Two 6.5 mm cables pass through the middle of a hollow motor in a robot's forearm drive, and they need something that keeps them off the spinning shaft. Datum: the front end of that shaft. The shaft is 90 mm long, with a 19 mm bore, and turns up to 80 times as fast as the cables. In front, from 44.5 to 57, is the bore of a steel spindle that turns with the cables; it is 17.48 and is the only place to hold your part. At both ends we push on nylon bushes made to fit over 17.5, which cover 6 mm of your part. The rear bush must stay clear of the shaft's end. The cables may press sideways with 50 N. Quantity: 800 a year.

The room between cables and shaft is small: two cables need 13 mm side by side, and the shaft's bore is 19. A thin steel tube uses it best. I saw drawn S235 tube, 18 x 1, to 164 mm and grind the outside to 17.5. This gives a 16 mm bore, a light press fit in the spindle and 0.75 mm of air all round inside the shaft.

The tube is held only at its front, so it must be stiff. With a 0.75 mm wall in steel, it takes about 270 N at the shaft's rear end to close the gap, well above the cables' 50.

It stands out 7 mm in front of the spindle's bore and 10 mm behind the shaft. Both ends then have room for a bush, and the rear one stays 4 mm clear of the shaft.

The model, in build123d:

```python
"""Cable liner. z runs forward; the front end of the motor's shaft is at z = 2."""

import math
from build123d import *

LEAD = 0.5
PITCH = {3: 0.5, 4: 0.7, 5: 0.8, 6: 1, 8: 1.25, 10: 1.5, 12: 1.75, 16: 2}
POINT, JIG_POINT = math.tan(math.radians(20)), math.tan(math.radians(31))  # of a 140 and a 118 degree drill
LINER_D = 17.5
LINER_BORE = 16
LINER_Z = (-98, 66)


def up(z):
    return Pos(0, 0, z)


def arcs(outline, inset=0, least=3):
    """Start, middle, end and radius of each corner of an outline that is moved inward by inset."""
    normals = []
    for (x0, y0, r0), (x1, y1, r1) in zip(outline, outline[1:] + outline[:1]):
        normals.append(math.atan2(y1 - y0, x1 - x0) - math.acos((r0 - r1) / math.hypot(x1 - x0, y1 - y0)))
    corners = []
    for (x, y, r), a, b in zip(outline, normals[-1:] + normals[:-1], normals):
        sweep = (b - a) % math.tau - (math.tau if r < 0 else 0)
        new = 0 if r == 0 else math.copysign(max((r - inset) * math.copysign(1, r), min(least, abs(r))), r)
        shift = (r - inset - new) / math.cos(sweep / 2) if abs(r - inset - new) > 1e-9 else 0
        x, y = x + shift * math.cos(a + sweep / 2), y + shift * math.sin(a + sweep / 2)
        corners.append((*[(x + new * math.cos(a + sweep * t), y + new * math.sin(a + sweep * t)) for t in (0, 0.5, 1)], new))
    return corners


def wire(outline, inset=0):
    corners, edges = arcs(outline, inset), []
    for (start, middle, end, r), following in zip(corners, corners[1:] + corners[:1]):
        edges += [Edge.make_three_point_arc(start, middle, end)] if r else []
        edges.append(Edge.make_line(end, following[0]))
    return Wire(edges)


def prism(outline, z0, z1, at=Location(), inset=0):
    return Solid.extrude(Face(wire(outline, inset)), (0, 0, z1 - z0)).moved(at * up(z0))


def chamfered(profile):
    """The (radius, z) points of a half section given as (diameter, z) or (diameter, z, chamfer)."""
    points = []
    for a, b, c in zip(profile[-1:] + profile[:-1], profile, profile[1:] + profile[:1]):
        here = Vector(b[0] / 2, b[1])
        ends = [here + (Vector(n[0] / 2, n[1]) - here).normalized() * b[2] for n in (a, c)] if len(b) > 2 else [here]
        points += [(p.X, p.Y) for p in ends]
    return points


def revolved(profile, at=Location()):
    section = Face(Wire.make_polygon([(r, 0, z) for r, z in chamfered(profile)]))
    return Solid.revolve(section, 360, Axis.Z).moved(at)


def rod(d, z0, z1, at=Location()):
    return Solid.make_cylinder(d / 2, z1 - z0).moved(at * up(z0))


def cut_shape(cut):
    """kind: drill, blind, ream, dowel, tap, tap through (start: a fine pitch), sink (countersunk to start), bore, seat (start: the rough hole),
    mouth (a hole's lead-in), channel (start: its inner diameter), pocket, slit, face, spot (a face that a flat drill makes)."""
    d, depth = cut.size, cut.depth
    if cut.kind in ("face", "spot"):
        return prism(d, 0, depth) if isinstance(d, list) else rod(d, 0, depth)
    if cut.kind in ("pocket", "slit"):
        return prism(d, -depth, 0)
    if cut.kind == "tap":
        core, floor = d - PITCH[d], depth + 3 * PITCH[d]
        return revolved([(0, 1), (d, 1), (d, -depth), (core, -depth), (core, -floor), (0, -floor - core / 2 * POINT)])
    if cut.kind == "dowel":
        return revolved([(0, 1), (d, 1), (d, -depth), (d - 0.2, -depth), (d - 0.2, -depth - 1), (0, -depth - 1 - (d - 0.2) / 2 * POINT)])
    if cut.kind == "blind":
        return revolved([(0, 1), (d, 1), (d, -depth), (0, -depth - d / 2 * JIG_POINT)])
    if cut.kind == "sink":
        return revolved([(0, 1), (cut.start + 2, 1), (d, (d - cut.start) / 2), (d, -depth), (0, -depth)])
    if cut.kind == "seat":
        return revolved([(0, 0), (d + 2 * LEAD, 0), (d, -LEAD), (d, -depth), (0, -depth)])
    if cut.kind == "mouth":
        return revolved([(0, 0), (d + 2 * LEAD, 0), (d, -LEAD), (0, -LEAD)])
    if cut.kind == "channel":
        return revolved([(cut.start, 0), (d, 0), (d, -depth), (cut.start, -depth)])
    return rod(d, -depth, 0)


def machine(cuts):
    """Takes the features off the part that is being built."""
    for cut in cuts:
        shape = cut_shape(cut)
        add([shape.moved(place) for place in cut.places], mode=Mode.SUBTRACT)


profile = [(LINER_BORE, LINER_Z[0]), (LINER_D, LINER_Z[0]), (LINER_D, LINER_Z[1]), (LINER_BORE, LINER_Z[1])]
cuts = ()

with BuildPart() as piece:
    with BuildSketch(Plane.XZ):
        Polygon(*chamfered(profile), align=None)
    revolve(axis=Axis.Z)
    machine(cuts)

result = piece.part
```
